Five of these rings go into each turbomolecular pump, 3,000 a year. Each holds one row of stator vanes at its height and lets rotor blades spin inside it.

Let z = 0 be the top of the stator rim that the ring stands on. That rim is two half rings, 0.6 mm thick, outside radius 109.8, and nothing else centres them. Under it stands a neighbour with an outside radius of 109.95 at its upper edge; the lowest ring also has the base's top face at z = -2.6. The next rim must lie at z = 12.9. The ring above that reaches 1.4 mm down past your top face, with a bore of radius 110 and an outside of 112.

Blade tips run at radius 106 and take up to 0.6 mm more through growth and wander. The case's bore is radius 113. A burst rotor should stretch your ring before it loads the case. The stack is clamped with 80 kN. Corrosive gas, 80 °C.

The ring has three jobs: distance, centring and a smooth wall round the blades. It is turned from 6061-T6 tube and nickel-plated against the gas. All steps are cut in one chucking, so that they run true to each other.

The bore of radius 107 leaves 0.4 mm past the tips at worst. The outside of 112 leaves 1 mm to stretch before the case is touched.

An apron, 2 mm deep with a bore of radius 110, hangs round the stator rim and the edge of the neighbour below. It centres both half rings. It ends 0.6 mm short of the step below, so the clamping force passes only through the rims and grips them. The top edge is turned down to radius 109.95 for 2 mm, where the next ring centres in the same way.

The narrowest contact runs from radius 107 to the chamfer at 109.65, about 1,800 mm². There 80 kN gives 44 MPa, well below yield.

The model, in CadQuery:

```python
"""Lower spacer."""

import cadquery as cq

PLAY = 0.05
SHROUD_R = 107
STEP_R = 110
SPACER_R = 112
STEP_H = 2
ROW_GAP = 1.5
ROW_H = 5.5
STATOR_H = 5
STATOR_T = 0.6
STAGE_H = ROW_H + STATOR_H + 2 * ROW_GAP
SPACER_H = STAGE_H - STATOR_T

top = SPACER_H

piece = (
    cq.Workplane("XZ")
    .polyline([(SHROUD_R, 0), (STEP_R, 0), (STEP_R, -STEP_H), (SPACER_R, -STEP_H), (SPACER_R, top - STEP_H),
               (STEP_R - PLAY, top - STEP_H), (STEP_R - PLAY, top), (SHROUD_R, top)])
    .close()
    .revolve(360, (0, 0, 0), (0, 1, 0))
    .faces(">Z")
    .edges(cq.selectors.RadiusNthSelector(-1))
    .chamfer(0.3)
)

result = piece
```
